A long, thin shaft takes the tool-rotation drive through a robot's forearm, inside a tube of 16 mm bore. Positions are in millimetres from the rear bearing's rear face.

- Rear bearing 8 × 22 × 7, from 0 to 7; it floats in its housing.
- Keyed gear wheel, bore 10, from 13 to 29, with an M10 × 0.75 nut, 5 mm thick, behind it.
- Second bearing, bore 12, from 131 to 135.
- Preloaded bearing pair, bore 12, from 908.5 to 924.5; it locates the shaft.
- Keyed bevel gear from 925 to 948.5, its 12 mm bore ending at 941; an M4 screw draws it against a 0.5 mm shim.
- Seal lips: 12 mm at 32 to 35, 14 mm at 904.5 to 907.5.
- Up to 3,500 rpm and 13 N·m, reversing. It enters the tube from the front and must grow freely with heat.
- 1,000 a year.

Whirling decides the diameter. The tube's 16 mm bore allows 14 mm with 1 mm all round. On simple supports at the second bearing and the front pair, such a shaft would whirl near 2,800 rpm, below its speed. The front pair and the two rear bearings hold its slope as well. That puts the figure between 4,300 rpm (front end clamped) and 6,300 (both clamped); it is to be tested.

From the 14 mm middle the shaft steps down toward both ends, so every part slides on from its own end. The front shoulder locates the pair. The second bearing sits on a plain 12 mm land that runs 4 mm past it, so the shaft can grow rearward.

The weakest places are the two keyed seats. At 13 N·m the 10 mm one, cut 1.8 mm deep, has about 120 MPa of shear. The gear wheel's teeth, at a radius of 29 mm, push with 480 N and add 140 MPa of bending: together about 250. The bevel gear's teeth push with 1,000 N, 20 mm ahead of the gear's back face, and bring the 12 mm seat, cut 2.5 mm deep, to about 280. Smooth tempered 42CrMo4 bar stands some 450 MPa of alternating bending, but the ends of a keyseat are notches, which count about threefold in bending and twofold in shear on the full section. The 12 mm seat has 120 MPa of bending and 38 of shear there, so it comes to about 380; the 10 mm one, with 79 and 66, to about 330. The bar bears that, with only some 70 MPa to spare at the bevel gear, and needs no heat treatment after turning, which would bend a shaft 940 mm long. Journals and seats are ground.

The part in CadQuery (millimetres):

```python
"""Inner shaft, along z toward the front. The rear bearing's rear face, from which the brief counts, lies at z = 67."""

import math
import cadquery as cq

DRILL_POINT = 140


class Key:
    """A parallel key to DIN 6885 on a shaft of diameter d, sunk into it by depth."""

    def __init__(self, d, width, height, depth, length):
        self.d = d
        self.width = width
        self.height = height
        self.depth = depth
        self.length = length


class Bearing:
    def __init__(self, number, bore, d, width):
        self.number = number
        self.bore = bore
        self.d = d
        self.width = width

    @property
    def journal(self):
        return self.bore + JOURNAL


def steps(start, *lands):
    """Corners of a stepped shaft or bore from z = start; each land is (diameter, z of its end)."""
    ends = [start] + [z for _, z in lands]
    return [corner for (d, z), before in zip(lands, ends) for corner in ((d, before), (d, z))]


FOREARM_LENGTH = 1025
LEAD_IN = 0.5
JOURNAL, HUB_FIT = 0.006, 0.01  # a k5 journal over its size; a g6 shaft in a keyed hub under its
PITCH = {4: 0.7}
SHAFT_REAR_BEARING, STEADY_BEARING, MITRE_BEARING = Bearing(608, 8, 22, 7), Bearing(6701, 12, 18, 4), Bearing(7001, 12, 28, 8)
SHAFT_FRONT_SEAL = (14, 22, 3)
SHAFT_KEY = Key(12, 4, 4, 2.5, 12)
T_KEY = Key(10, 3, 3, 1.8, 14)
SHIM = 0.5  # each bevel gear is set to its apex by a shim, chosen from 0.3 to 0.7
SHAFT_NUT = (10, 16, 5)
SHAFT_REAR_AT = 67
MITRE_BACK = 33
BEVEL_SEAT = 12 - HUB_FIT
STEADY_AT = 198  # with two supports at its rear and a preloaded pair in front, the inner shaft whirls at about 5000 rpm, and runs at 3500 at most
TUBE_END = FOREARM_LENGTH - MITRE_BACK - SHIM - 2 * MITRE_BEARING.width
SHAFT_END = FOREARM_LENGTH - 18
INNER_SHAFT = steps(
    SHAFT_REAR_AT,
    (SHAFT_REAR_BEARING.journal, 74),
    (SHAFT_NUT[0], 82.5),
    (T_KEY.d - HUB_FIT, 96),
    (BEVEL_SEAT, STEADY_AT + 2 * STEADY_BEARING.width),
    (SHAFT_FRONT_SEAL[0], TUBE_END),
    (MITRE_BEARING.journal, TUBE_END + 2 * MITRE_BEARING.width),
    (BEVEL_SEAT, SHAFT_END),
)
INNER_KEYS = [(T_KEY, 88.5), (SHAFT_KEY, SHAFT_END - 9)]


def end_thread(d, end, depth, finish):
    """A tapped hole on the axis, down from the shaft's end. finish: how deep the tap goes."""
    r, drilled = d / 2, (d - PITCH[d]) / 2
    point = drilled / math.tan(math.radians(DRILL_POINT / 2))
    return (
        cq.Workplane("YZ", origin=(0, 0, end))
        .polyline([(0, 1), (r, 1), (r, -finish), (drilled, -finish), (drilled, -depth), (0, -depth - point)])
        .close()
        .revolve(360, (0, 0), (0, 1))
    )


def keyseat(key, z):
    return (
        cq.Workplane("YZ", origin=(key.d / 2 - key.depth, 0, z))
        .slot2D(key.length, key.width, 90)
        .extrude(key.height)
    )


piece = (
    cq.Workplane("YZ")
    .polyline([(0, SHAFT_REAR_AT), *[(d / 2, z) for d, z in INNER_SHAFT], (0, SHAFT_END)])
    .close()
    .revolve(360, (0, 0), (0, 1))
    .faces("<Z or >Z")
    .edges()
    .chamfer(LEAD_IN)
)

for key, z in INNER_KEYS:
    piece = piece.cut(keyseat(key, z))

result = piece.cut(end_thread(4, SHAFT_END, 15, 13))
```
